- Design the coil that takes 200 A line current through two ring cores in a 12 kV current transformer. The cores need 800 ampere-turns.
- Datum: the rings' shared level axis, at the middle of the pair.
- Rings: closed and uncut, 139 mm outside, 69 mm bore, all edges rounded to 7 mm radius, together reaching 58 mm each way along the axis. They are earthed; leave at least 14 mm round them for tape and resin.
- Terminal pads: one at each end, with an upright lap face 118 mm from the datum, facing inward. It is 33 mm wide and runs from 92 to 110 mm above the axis. Pad bosses hang down to 107 mm above the axis, between 44 and 102 mm out.
- Fault: 18 kA for one second, 45 kA peak.
- Heat: at most 20 W at 200 A.
- The coil is cast in epoxy, which holds it in service.
- Quantity: 6,000 a year.

800 ampere-turns from 200 A means four turns, and closed rings mean threading them by hand. At the usual 180 A/mm² for one second, 18 kA needs 100 mm². I use 15 annealed copper tapes of 16 x 0.5 mm: 120 mm², or 150 A/mm² in the fault. Round the 20 mm inside bends each tape stretches 0.25 / 20.25 = 1.2%; a solid 7.5 mm bar would stretch 16%.

The turns form two discs of two, side by side, so both ends finish on the outside. With glass tape between turns the pack is 33 x 16 mm, and its corners stay 16 mm from the bore.

From each end of the loop a tail rises to lap its pad by 15 mm, for brazing. The loop's ends slope inward towards the top. That leaves about 36 mm beside the lap for the brazing tongs, where upright ends would leave 5 mm.

About 2 m of conductor has 0.0175 x 2 / 120 = 0.29 mΩ, so it gives off 12 W cold.

The part in CadQuery (millimetres):

```python
"""Primary winding. Z = 0 is the transformer's underside; the brief's datum, on the rings' axis, is at (0, 0, 84), and the axis runs along X."""

from math import radians, tan
import cadquery as cq

TOP_Z = 212
PLINTH_H = 5
PAD_PROUD = 2
TONGUE_T, TONGUE_DOWN, TONGUE_END, LAP = 5, 16, 43, 15
FORGE_DRAFT, FORGE_CORNER, FORGE_EDGE = 3, 2.4, 1.5
PAD_Z = TOP_Z + PLINTH_H + PAD_PROUD
PRIMARY_TURNS = 4
AXIS_Z = 84
TAPES = 15
TAPE_W = 16
TAPE_T = 0.5
GLASS_T = 0.5
LOOP_L, LOOP_TOP, LOOP_H, LOOP_R = 206, 144, 76, 20  # inside; the ends slope away from the tails to let the brazing tongs in
TURN_W, TURN_T = TAPE_W + GLASS_T, TAPES * TAPE_T + GLASS_T
BUILD = PRIMARY_TURNS // 2 * TURN_T
LOOP_Z = AXIS_Z + BUILD / 2 + LOOP_R  # where the tails leave the loop
TAIL_X, TAIL_TOP = LOOP_L / 2 + BUILD, PAD_Z - TONGUE_END + LAP
TONGUE_X = TAIL_X - 2 * GLASS_T  # the lap is bare and pressed tight


def pad_tongue():
    """The half of P1's forged tongue that its tail laps."""
    length = TONGUE_END - TONGUE_DOWN
    draft = TURN_W * tan(radians(FORGE_DRAFT))
    root = cq.Sketch().rect(TONGUE_T, length).vertices().fillet(FORGE_CORNER)
    end = (
        cq.Sketch()
        .rect(TONGUE_T - 2 * draft, length - 2 * draft)
        .vertices()
        .fillet(FORGE_CORNER - draft)
    )
    return (
        cq.Workplane("XZ", origin=(-TONGUE_X - TONGUE_T / 2, 0, PAD_Z - (TONGUE_DOWN + TONGUE_END) / 2))
        .placeSketch(root, end.moved(cq.Location(cq.Vector(0, 0, TURN_W))))
        .loft()
        .faces("<Y")
        .edges()
        .fillet(FORGE_EDGE)
    )


def loop_block(radius):
    low, high, rise = LOOP_L / 2 - LOOP_R, LOOP_TOP / 2 - LOOP_R, LOOP_H - 2 * LOOP_R
    return (
        cq.Workplane("XZ", origin=(0, 0, LOOP_Z))
        .polyline([(-low, 0), (low, 0), (high, rise), (-high, rise)])
        .close()
        .offset2D(radius)
        .extrude(TURN_W, both=True)
    )


def primary_loop():
    """The room that the four turns fill."""
    return loop_block(LOOP_R + BUILD).cut(loop_block(LOOP_R))


tail = (
    cq.Workplane("XY", origin=(-TAIL_X + TURN_T / 2, -TURN_W / 2, LOOP_Z))
    .box(TURN_T, TURN_W, TAIL_TOP - LOOP_Z, centered=(True, True, False))
    .cut(pad_tongue())
)

coil = primary_loop()
for angle in (0, 180):  # P1, P2
    coil = coil.union(tail.rotate((0, 0, 0), (0, 0, 1), angle))

result = coil
```
